- Joins a servo motor to a ball screw and holds the screw's thrust bearings.
- Datum: screw axis, motor face.
- Motor: pilot 70 x 3, four M5 screws on a 90 circle, at 45° to the upright.
- Coupling 44 across, from 5.5 to 53.5, clamp screws upright at x 15, y 10 and 49; lock nut at 57 to 67. Both need a tool from above.
- Two bearings, 47 across, from 75 to 103, clamped by a 67 mm cap with four M5 threads on a 58 circle.
- Base: flat 42 below the axis, between walls at x ±49. M8 threads at x ±40, y 26 and 80; 6 mm dowels at x ±40, y 53.
- Two bumpers, M4, face the carriage at y 110, x ±16, 37 up; together they push 10 kN.
- In an overrun the carriage comes to y 97, with an opening 68 wide.
- Cover 52 above the axis. 400 a year.

Motor and screw must share one line, so one block of 6061-T6 does both jobs. Its motor face, pilot, bearing seat and shoulder are milled in one set-up.

The 47 mm seat ends at a shoulder with a 39 mm opening and 7 mm of metal behind it. The cap lies inside the 68 mm chamber, so its screws enter from the carriage side, with sunk heads. A hatch 44 wide opens the top over both clamp screws and the lock nut.

The body is 96 wide, but its last 18 mm narrow to 64, so the carriage's opening passes with 2 a side. At y 97 its edges come closest, 0.4 from the 10.5 mm radius at the root of the step. Tipped by 10 kN at 79 above the foot, the worst M8 pulls 790,000 × 80 / (2 × (80² + 26²)) = 4.5 kN.

One dowel fits a round hole, the other a slot that points at it, so scatter in their 80 mm spacing can't stop the housing from seating.

The model, in CadQuery:

```python
"""Bearing housing. Its origin is on the screw axis at the motor face; y runs toward the carriage, z up.

AXIS_Z and FLOOR_Z count from the module's underside, 58 below the origin. HOME_Y, MOTOR_Y, SCREW_Y, LOCK_NUT_Y,
BEARINGS_Y and BEARINGS_END count from the module's motor end, 13 before it.
"""

import math
import cadquery as cq

AXIS_Z = 58  # screw and motor
HOME_Y = 240  # middle of the carriage at the motor end of its stroke
OVERRUN = 15
LEAD_IN = 0.5  # chamfer of seats, pilots and dowel holes
PITCH = {2: 0.4, 2.5: 0.45, 3: 0.5, 4: 0.7, 5: 0.8, 6: 1, 8: 1.25}
TAP_DRILL = {3: 2.5, 4: 3.3, 5: 4.2, 6: 5, 8: 6.8}
CLEARANCE = {2: 2.4, 3: 3.4, 4: 4.5, 5: 5.5, 6: 6.6, 8: 9}
COUNTERBORE = {4: 8, 5: 9.5, 6: 11, 8: 15}
DRILL_POINT = 140
DOWEL_D, DOWEL_L = 6, 16  # ISO 2338, half in each piece
DOWEL_DEEP = DOWEL_L / 2 + 0.5
DOWEL_SLOT = (DOWEL_D + 1, DOWEL_D + 0.03)  # each screw support takes its right dowel in a slot that points at the left one
FLOOR_Z = 16  # two milled strips that carry the screw supports
CARRIAGE_L = 200
BAY_L = 28
MOTOR_Y = 13  # the flange and its screw heads lie under the cover
PILOT_D = 70
PILOT_L = 3
MOTOR_PCD = 90
SHAFT_L = 35
MOTOR_HOLES = [(i * MOTOR_PCD / 8**0.5, j * MOTOR_PCD / 8**0.5) for i in (-1, 1) for j in (-1, 1)]
DISC_GAP = 3
DRIVE_L = 18
LOCK_NUT_L = 10
COLLAR_L = 8
THRUST_BEARING = (47, 14)  # 7204: outside, width
SCREW_Y = MOTOR_Y + SHAFT_L + DISC_GAP
LOCK_NUT_Y = SCREW_Y + DRIVE_L + 1
BEARINGS_Y = LOCK_NUT_Y + LOCK_NUT_L + COLLAR_L
BEARINGS_END = BEARINGS_Y + 2 * THRUST_BEARING[1]
BUMPER_D = 24
BUMPER_L = 30
BUMPERS = [(-16, 37), (16, 37)]  # from the screw's axis; they meet the carriage at the back of its bays
BUMPER_THREAD = 11
STOP_REACH = CARRIAGE_L / 2 - BAY_L + OVERRUN + BUMPER_L  # from the carriage's middle, at an end of its stroke, to the support
SUPPORT_W, SUPPORT_TOP, SUPPORT_FOOT = 96, BUMPERS[0][1] + BUMPER_D / 2, FLOOR_Z - AXIS_Z
SUPPORT_SCREW_X = 40
HOUSING_L = HOME_Y - STOP_REACH - MOTOR_Y
SNOUT_W, SNOUT_L, SNOUT_R = 64, 18, 10.5  # its narrow end, which the carriage's bay passes over
CHAMBER_D, PILOT_DEEP, LIP_D = 68, PILOT_L + 1, 39
CAP_SPIGOT = 2.5
CAP_PCD = 58
CAP_GAP = 0.5  # under the cap's flange, so that its screws clamp the rings even if the pair is 0.24 narrow
CAP_HOLES = [(i * CAP_PCD / 8**0.5, j * CAP_PCD / 8**0.5) for i in (-1, 1) for j in (-1, 1)]  # M5
CAP_SINK = 5.5
CHAMBER_L = BEARINGS_Y - CAP_SPIGOT + CAP_GAP - MOTOR_Y
HATCH_W, HATCH_Y, HATCH_R, HATCH_Z = 44, (6, 69), 7, 24  # over the clamp screws and the lock nut
HOUSING_SCREWS = [(s * SUPPORT_SCREW_X, y) for s in (-1, 1) for y in (26, 80)]  # M8
HOUSING_DOWELS = [(s * SUPPORT_SCREW_X, 53) for s in (-1, 1)]
HOUSING_SINK = 14
MOTOR_THREAD = 14


def turned(profile, plane="XZ"):
    """A round body from its half section: radius, and place along the plane's upright axis."""
    return cq.Workplane(plane).polyline(profile).close().revolve(360, (0, 0, 0), (0, 1, 0))


def drill_point(d):
    return d / 2 / math.tan(math.radians(DRILL_POINT / 2))


def drill_depth(thread, depth):
    return depth + 3 * PITCH[thread]


def tapped(thread, depth):
    """The room of a blind tapped hole, with the drilled end under its thread."""
    core, deep = TAP_DRILL[thread], drill_depth(thread, depth)
    return turned([(0, 0), (0, -deep - drill_point(core)), (core / 2, -deep), (core / 2, -depth), (thread / 2, -depth), (thread / 2, 0)])


def reamed(d, depth):
    """The room of a blind H7 hole with its lead-in."""
    core, deep = d - 0.2, depth + 1
    return turned([(0, 0), (0, -deep - drill_point(core)), (core / 2, -deep), (core / 2, -depth), (d / 2, -depth), (d / 2, -LEAD_IN), (d / 2 + LEAD_IN, 0)])


def dowel_slot(depth):
    """The room of a slot along x, with its lead-in, upward from its mouth."""
    mouth = cq.Workplane("XY").slot2D(*[size + 2 * LEAD_IN for size in DOWEL_SLOT]).extrude(LEAD_IN, taper=45)
    return cq.Workplane("XY").slot2D(*DOWEL_SLOT).extrude(depth).union(mouth)


def at_spots(workplane, spots, tool):
    return workplane.pushPoints(spots).eachpoint(lambda loc: tool.val().moved(loc), True)


pilot, chamber, seat, lip = PILOT_D / 2, CHAMBER_D / 2, THRUST_BEARING[0] / 2, LIP_D / 2
shoulder = BEARINGS_END - MOTOR_Y
step = HOUSING_L - SNOUT_L
top = cq.Workplane("XY", origin=(0, 0, SUPPORT_TOP))
front = cq.Workplane("XZ")
back = cq.Workplane(cq.Plane(origin=(0, HOUSING_L, 0), xDir=(-1, 0, 0), normal=(0, 1, 0)))

housing = (
    cq.Workplane("XY", origin=(0, 0, SUPPORT_FOOT))
    .polyline([
        (SUPPORT_W / 2, 0), (SUPPORT_W / 2, step), (SNOUT_W / 2, step), (SNOUT_W / 2, HOUSING_L),
        (-SNOUT_W / 2, HOUSING_L), (-SNOUT_W / 2, step), (-SUPPORT_W / 2, step), (-SUPPORT_W / 2, 0),
    ])
    .close()
    .extrude(SUPPORT_TOP - SUPPORT_FOOT)
    .edges("|Z").edges("not(<X or >X)").edges("<Y").fillet(SNOUT_R)
    .edges("|Z and >Y").fillet(1)
    .edges("|Z and (<X or >X)").edges(">Y").fillet(1)
)

bore = turned([(0, 0), (pilot + LEAD_IN, 0), (pilot, LEAD_IN), (pilot, PILOT_DEEP), (chamber, PILOT_DEEP), (chamber, CHAMBER_L),
               (seat + LEAD_IN, CHAMBER_L), (seat, CHAMBER_L + LEAD_IN), (seat, shoulder), (lip, shoulder),
               (lip, HOUSING_L - LEAD_IN), (lip + LEAD_IN, HOUSING_L), (0, HOUSING_L)], "XY")
hatch = (
    cq.Workplane("XY", origin=(0, sum(HATCH_Y) / 2, HATCH_Z))
    .rect(HATCH_W, HATCH_Y[1] - HATCH_Y[0])
    .extrude(SUPPORT_TOP - HATCH_Z)
    .edges("|Z").fillet(HATCH_R)
)
housing = housing.cut(bore).cut(hatch)

housing = (
    housing.copyWorkplane(top)  # seats of the screw heads, open to the sides
    .pushPoints([(math.copysign(SUPPORT_W / 2, x), y) for x, y in HOUSING_SCREWS])
    .slot2D(SUPPORT_W - 2 * SUPPORT_SCREW_X + COUNTERBORE[8], COUNTERBORE[8])
    .cutBlind(-HOUSING_SINK)
    .copyWorkplane(top)
    .pushPoints(HOUSING_SCREWS)
    .hole(CLEARANCE[8])
)

left, right = HOUSING_DOWELS
housing = (
    housing
    .cut(reamed(DOWEL_D, DOWEL_DEEP).rotate((0, 0, 0), (1, 0, 0), 180).translate((*left, SUPPORT_FOOT)))
    .cut(dowel_slot(DOWEL_DEEP).translate((*right, SUPPORT_FOOT)))
    .cut(at_spots(front, MOTOR_HOLES, tapped(5, MOTOR_THREAD)))
    .copyWorkplane(back)
    .pushPoints(CAP_HOLES)
    .cboreHole(CLEARANCE[5], COUNTERBORE[5], CAP_SINK, HOUSING_L - CHAMBER_L)
    .cut(at_spots(back, BUMPERS, tapped(4, BUMPER_THREAD)))
)

result = housing
```
